Top and bottom of an electrical enclosure are to be closed by the same piece, so 600 are needed a year. It is welded onto the edges of a 2 mm sheet wrapper, 560 mm long and 196 mm deep outside, which is open at the front except for a 22 mm wide rim at each end. A lid with a 10 mm wide foam strip presses on the front all round, and needs a flat land there between the two rims; dust must stay out, and the piece carries no load but vibration.

A flat sheet would close the box but leave the lid's foam nothing to press on. The front edge is therefore bent over by 14 mm. The bend's outside radius takes 4 mm of that, and 10 mm stays flat, just the width of the foam.

The bent rim is 515.6 mm long and so ends 0.2 mm short of the wrapper's rims on both sides: close enough for a seam weld, loose enough to drop in. A 2 mm relief at each end keeps the bend from tearing the corner, and the weld closes it.

The piece is symmetrical about its middle, so turned over it serves as the floor. One drawing and one bend cover both.

It is 2 mm DC01 like the wrapper, which welds evenly, and it is powder-coated together with it.

The part in build123d (millimetres):

```python
"""Control box roof."""

import math
from functools import cache
from build123d import *

UP = (0, 0, 1)
BACK = (0, 1, 0)
RIGHT = (1, 0, 0)
CUT = Mode.SUBTRACT


def pair(apart, middle=0):
    return (middle - apart / 2, middle + apart / 2)


SHEET = 2
CABINET_D = 196
CABINET_L = 560
SIDE_RIM = 22
ROOF_RIM = 14


def slab(xs, ys, zs, mode=Mode.ADD):
    with Locations((min(xs), min(ys), min(zs))):
        Box(*(max(s) - min(s) for s in (xs, ys, zs)), align=Align.MIN, mode=mode)


def oblong(us, vs, radius=0):
    return [(u, v, radius) for u, v in ((us[0], vs[0]), (us[1], vs[0]), (us[1], vs[1]), (us[0], vs[1]))]


def prism(axis, corners, span, mode=Mode.ADD):
    """A sketch of corners (u, v, radius), extruded along an axis."""
    plane, way = {"x": (Plane.YZ.offset(min(span)), RIGHT), "y": (Plane.XZ.offset(-min(span)), BACK), "z": (Plane.XY.offset(min(span)), UP)}[axis]
    with BuildSketch(plane) as sketch:
        Polygon(*[corner[:2] for corner in corners], align=None)
        for u, v, *radius in corners:
            if radius and radius[0]:
                fillet(sketch.vertices().sort_by_distance((u, v, 0))[0], radius[0])
    extrude(sketch.sketch, amount=max(span) - min(span), dir=way, mode=mode)


def beside(line, by):
    """The line of corners that runs parallel to another, on its left."""
    heads = [math.atan2(b[1] - a[1], b[0] - a[0]) for a, b in zip(line, line[1:])]
    corners = []
    for (u, v, *radius), before, after in zip(line, [heads[0], *heads], [*heads, heads[-1]]):
        turn = math.remainder(after - before, math.tau)
        reach, head = by / math.cos(turn / 2), before + turn / 2
        corners.append((u - reach * math.sin(head), v + reach * math.cos(head), *(r - math.copysign(1, turn) * by for r in radius)))
    return corners


def folded(middle, thick):
    """The section of a sheet that is bent along a middle line, with an inside radius of one thickness."""
    line = [middle[0], *((u, v, 1.5 * thick) for u, v in middle[1:-1]), middle[-1]]
    return beside(line, thick / 2) + beside(line, -thick / 2)[::-1]


@cache
def make_control_box_roof():  # and floor; the seam welds close the bend reliefs
    half, end = SHEET / 2, CABINET_L / 2 - SIDE_RIM - 0.2
    with BuildPart() as roof:
        prism("z", oblong((0, CABINET_D), pair(CABINET_L), 2 * SHEET), (-SHEET, 0))
        slab((CABINET_D - 3 * SHEET, CABINET_D), pair(2 * (end + SHEET)), (-SHEET, 0), CUT)
        prism("y", folded([(0, -half), (CABINET_D - half, -half), (CABINET_D - half, -ROOF_RIM)], SHEET), pair(2 * end))
    return roof.part


result = make_control_box_roof()
```
